- Thumb button on the back of a lamp's handle; moves the knob of a small slide switch inside.
- Datum: middle of its slot, on the handle's outer face; z inward, y along the travel.
- Slot: 23 x 12.4 mm with round ends, through a 2 mm wall.
- Switch: face at z 6.3; knob 2 x 2 mm, its tip at z 2.3, moving 1 mm each way from the middle. The switch's own ends must stop the movement, and its detent holds it.
- Neighbours inside: screw bosses leave x ±8.4 free at y -8.5 and 8.5.
- It must not fall out, and the slot must stay covered at both ends of travel.
- Load: a thumb's push of a few newtons; dry indoor use.
- 100,000 a year.

The button must be captive without a fastener, so it goes in from inside and a flange keeps it there. It is a small ABS moulding, parted at that flange.

The flange is 26 x 15 mm and 1.2 mm thick, 0.1 mm clear of the wall. With the button 1 mm off centre it still reaches 12 mm from the middle, past the slot's end at 11.5.

The button is 20 x 12 mm. At the end of its travel it is 0.5 mm short of the slot's end, so the switch stops it. It stands 1.2 mm out of the handle, with nine shallow grooves across for grip.

Inside, a square hub rises to z 6, 0.3 mm from the switch's face. Its 2.3 mm hole takes the knob with 0.15 mm play on each side and is deeper than the knob, so the thumb's pressure does not bear on its tip. The rest is hollowed out, to keep the walls even.

CAD program (CadQuery, mm):

```python
"""Slider."""

import cadquery as cq

WALL = 2
RIB = 1.2
DRAFT, RIB_DRAFT = 1, 0.6
BOSS_H = 11
SLIDER_W = 12
SLIDER_L = 20
SLIDER_TRAVEL = 2
SLIDER_PROUD = 1.2
GRIP_PITCH = 1.5
GRIPS = 9
SWITCH_H = 4.7
KNOB_W = 2


def facing_down(z):
    """A workplane at height z that looks down, with its x along the slider."""
    return cq.Workplane(cq.Plane(origin=(0, 0, z), xDir=(0, 1, 0), normal=(0, 0, -1)))


flange, hub = WALL + 0.1, BOSS_H - SWITCH_H - 0.3

slider = (
    cq.Workplane("XY", origin=(0, 0, flange))
    .slot2D(SLIDER_L + 2 * SLIDER_TRAVEL + 2, SLIDER_W + 3, 90)
    .extrude(RIB)
)
button = facing_down(flange).slot2D(SLIDER_L, SLIDER_W).extrude(flange + SLIDER_PROUD, taper=DRAFT)
slider = slider.union(button).faces("<Z").edges().fillet(0.8)

for k in range(GRIPS):
    y, z = (k - (GRIPS - 1) / 2) * GRIP_PITCH, -SLIDER_PROUD
    groove = (
        cq.Workplane("YZ")
        .polyline([(y - 0.5, z - 0.1), (y + 0.5, z - 0.1), (y, z + 0.35)])
        .close()
        .extrude(SLIDER_W, both=True)
    )
    slider = slider.cut(groove)

pocket = facing_down(flange + RIB).slot2D(SLIDER_L - 3, SLIDER_W - 3).extrude(2.8, taper=DRAFT)
slider = slider.cut(pocket)

post = cq.Workplane("XY").rect(4.8, 4.8).extrude(hub, taper=DRAFT)
fork = KNOB_W / 2 + 0.15
socket = facing_down(hub).rect(2 * fork, 2 * fork).extrude(hub - 0.5, taper=RIB_DRAFT)
slider = slider.union(post).cut(socket)

result = slider
```
